- Front and side cover for the vertical slide of a stone saw. It travels with the slide and keeps spray off the drive inside.
- Datum: the underside of the slide's foot, at the swivel axis.
- It fixes to two plates, both 404 wide. The foot reaches 132 in front of the axis, and its front corners are cut off, 48 across and 52 back. The crown lies 825 to 840 up and reaches 48 in front.
- Both have M5 threads in their sides, 0 and 70 behind the axis, at heights 12 and 832.5.
- Cables bend over the crown about 1,000 up and come in from behind.
- The head turns below, its top 23 under the datum.
- The swivel's motor stands inside. It reaches 120 in front of the axis and 300 up.
- A name plate goes on the front with four M4 screws, 210 x 142 apart.
- 60 a year.

One sheet can wrap the front and both sides, so no seam faces the spray. It is 2 mm DC01, laser-cut with all its holes and folded along four upright bends. The inside width of 404 lets the sides lie flat on foot and crown, held by eight M5 screws through 6 mm holes.

At the bottom the front stands 143 ahead of the axis, 11 clear of the foot. It leans back by 2.7°, and is still 55 clear of the crown and at least 9 clear of the motor. The slanted corners pass only 3 from the crown's corners, so it can't lean much further. The lower edge hangs 3 below the foot, which hides the plate's edge and leaves 20 to the turning head.

The top edge is 1,003 up at the sides and 1,080 in the middle, in front of the cables' bend. The back is open for them. Edges are rounded by 0.3 because hands meet them.

CAD program (CadQuery, mm):

```python
"""Z cover. z = 0 is the floor, and the brief's datum lies at z = RAM_LOW, 1395 up. The front faces -y."""

import math
import cadquery as cq

PLATE = 15
SLAB = 24
EDGE_BREAK = 0.3
RAM_LOW = 1395
RAM_TOP = 2220
SHEET = 2
Z_COVER_HALF, Z_COVER_TOP, Z_COVER_LEAN, Z_COVER_CREST = 202, 2398, 2.7, 2475
Z_COVER_SCREWS = [(y, z) for y in (0, 70) for z in (RAM_LOW + SLAB / 2, RAM_TOP + PLATE / 2)]
Z_COVER_FRONT = -143
NAME_PLATE_UP = 135
NAME_PLATE_SCREWS = [(x, v) for x in (-105, 105) for v in (-71, 71)]


def symmetric(half):
    """A whole outline from one half."""
    return half + [(-u, v) for u, v in half[::-1]]


def round_bends(body, r):
    """Rounds the upright edges at the front."""
    return body.edges("|Z").filter(lambda e: e.Center().y < 0).fillet(r)


# The sheet is bent to an inside radius of its own thickness; the trim below opens its back.
line = symmetric([(-Z_COVER_HALF, 230), (-Z_COVER_HALF, -92), (45 - Z_COVER_HALF, Z_COVER_FRONT)])
base = cq.Workplane("XY", origin=(0, 0, -50))
outside = round_bends(base.polyline(line).close().offset2D(SHEET, "intersection").extrude(1250), 2 * SHEET)
inside = round_bends(base.polyline(line).close().extrude(1250), SHEET)
name_plate_holes = (
    cq.Workplane("XZ", origin=(0, Z_COVER_FRONT, NAME_PLATE_UP))
    .pushPoints(NAME_PLATE_SCREWS)
    .circle(4.5 / 2)
    .extrude(SHEET)
)
upright = outside.cut(inside).cut(name_plate_holes)

side_trim = (
    cq.Workplane("YZ")
    .polyline([(-200, RAM_LOW - 3), (100, RAM_LOW - 3), (100, RAM_TOP), (205, RAM_TOP), (205, 2600), (-200, 2600)])
    .close()
    .extrude(300, both=True)
)
front_trim = (
    cq.Workplane("XZ")
    .polyline(symmetric([(300, 1300), (300, Z_COVER_TOP), (132, Z_COVER_TOP), (117, Z_COVER_CREST)]))
    .close()
    .extrude(300, both=True)
    .edges("|Y and >Z")
    .fillet(8)
)
screw_holes = cq.Workplane("YZ").pushPoints(Z_COVER_SCREWS).circle(6 / 2).extrude(300, both=True)

cover = (
    upright.rotate((0, 0, 0), (1, 0, 0), -Z_COVER_LEAN)
    .translate((0, 0, RAM_LOW))
    .intersect(side_trim)
    .intersect(front_trim)
    .cut(screw_holes)
)

lean = cq.Vector(0, math.sin(math.radians(Z_COVER_LEAN)), math.cos(math.radians(Z_COVER_LEAN)))


def on_outline(edge):
    """True on both sides of the sheet's outline, not at holes, along bends or across the thickness."""
    if edge.geomType() == "LINE":
        return edge.Length() > 1.5 * SHEET and abs(edge.tangentAt(0.5).dot(lean)) < 0.9999
    return edge.geomType() != "CIRCLE"


result = cover.edges().filter(on_outline).fillet(EDGE_BREAK)
```
